- Holds three character displays side by side at the front edge of a robot's deck, for a person standing in front. They should face 30 to 45° upward.
- Datum: middle of the underside of a 20 mm square cross rail; x backward, y along the rail, z up.
- The rail's underside has a 6 mm slot for M5 slot nuts. Corner brackets occupy it beyond y = ±115.
- The deck begins at x = 10, from z = 20 to 23.
- Each display board is 80 x 36 mm, with 2.5 mm screws on a 75 x 31 pattern, and stands on 3 mm nylon spacers. Behind it, from the middle to the upper edge, sits a second board about 42 x 19 mm, 11 mm deep with its parts. Leads link the displays from behind.
- Each display weighs 37 g.
- Outdoors, with vibration.
- One per robot, ten robots a year.

A single bent sheet can reach forward from under the rail and lean back over it, so no separate stand is needed. It is 3 mm 5052 with a 3 mm inside bend radius. The slope rises at 53° from level, which turns the displays 37° upward.

The strip is 258 mm wide and the displays stand 86 mm apart, so their 80 mm boards clear each other by 6 mm. The flange under the rail is cut back to 210 mm, which leaves 10 mm to each corner bracket. Two M5 holes at y = ±70 hold it.

Behind each display is a window 68 mm wide. It is open at the top, because the second board reaches almost to the upper edge. The 3 mm spacers must not be left out: with them the second boards pass 1.4 mm above the rail, without them they would run 0.4 mm into it. The tongues left between windows are 18 mm wide and take the screws of two neighbouring boards.

The M2.5 threads are tapped straight through the sheet; 3 mm gives more than six turns, plenty for 37 g. They are tapped after bending.

CAD program (FreeCAD, mm):

```python
"""Display strip."""

import math

import FreeCAD as App
import Part
from FreeCAD import Vector

BAR = 20
HALF = BAR / 2
CLEAR = {2.5: 2.9, 3: 3.4, 4: 4.5, 5: 5.5}
PLATE = 3
BEND_R = 3
DISPLAY_Y = (-86, 0, 86)
DISPLAY_SLOPE = 53
DISPLAY_WINDOW_W, DISPLAY_SILL = 68, 11  # open to the top, for the pin row and the I2C board behind it
DISPLAY_HOLES = [(x, y) for x in (-37.5, 37.5) for y in (-15.5, 15.5)]
STRIP_W, STRIP_AHEAD, STRIP_SLANT, DISPLAY_UP, STRIP_SCREW, STRIP_FLANGE_W, STRIP_NOTCH = 258, 25, 46, 26, 70, 210, 18
Y = Vector(0, 1, 0)
Z = Vector(0, 0, 1)

slope = math.radians(DISPLAY_SLOPE)
up = Vector(math.cos(slope), 0, math.sin(slope))
out = Vector(-math.sin(slope), 0, math.cos(slope))


def bore(at, along, d, depth):
    return Part.makeCylinder(d / 2, depth, at, along)


def bent_section(y):
    """The strip's section, bent around the axis at bend."""
    bend = Vector(-STRIP_AHEAD, y, BEND_R)
    middle = (out - Z).normalize()
    outer, inner = BEND_R + PLATE, BEND_R
    outer_foot, outer_knee = bend - Z * outer, bend + out * outer
    inner_foot, inner_knee = bend - Z * inner, bend + out * inner
    outer_top, inner_top = outer_knee + up * STRIP_SLANT, inner_knee + up * STRIP_SLANT
    outer_end, inner_end = Vector(HALF, y, -PLATE), Vector(HALF, y, 0)
    edges = [
        Part.LineSegment(outer_end, outer_foot),
        Part.Arc(outer_foot, bend + middle * outer, outer_knee),
        Part.LineSegment(outer_knee, outer_top),
        Part.LineSegment(outer_top, inner_top),
        Part.LineSegment(inner_top, inner_knee),
        Part.Arc(inner_knee, bend + middle * inner, inner_foot),
        Part.LineSegment(inner_foot, inner_end),
        Part.LineSegment(inner_end, outer_end),
    ]
    return Part.Face(Part.Wire([e.toShape() for e in edges]))


def display_plane(y=0):
    """The front of the strip's slope at a display's middle; the strip's origin is the middle of the cross rail's underside."""
    origin = Vector(-STRIP_AHEAD, y, BEND_R) + out * (BEND_R + PLATE) + up * DISPLAY_UP
    return App.Placement(origin, App.Rotation(-Y, up, out, "ZXY"))


strip = bent_section(-STRIP_W / 2).extrude(Y * STRIP_W)

cuts = []
for s in (-1, 1):
    near, far = sorted((s * STRIP_FLANGE_W / 2, s * STRIP_W))
    cuts.append(Part.makeBox(STRIP_NOTCH + BAR, far - near, PLATE, Vector(-STRIP_NOTCH, near, -PLATE)))
    cuts.append(bore(Vector(0, s * STRIP_SCREW, 0), -Z, CLEAR[5], PLATE))

window = Part.makeBox(DISPLAY_WINDOW_W, STRIP_SLANT, PLATE, Vector(-DISPLAY_WINDOW_W / 2, -DISPLAY_SILL, -PLATE))
window = window.makeFillet(2, [e for e in window.Edges if abs(e.BoundBox.ZLength - PLATE) < 0.01])
for y in DISPLAY_Y:
    plane = display_plane(y)
    cuts.append(window.transformed(plane.toMatrix()))
    for hole in DISPLAY_HOLES:
        cuts.append(bore(plane.multVec(Vector(hole[0], hole[1], 0)), -out, 2.5, PLATE))

result = strip.cut(cuts)
Part.show(result)
```
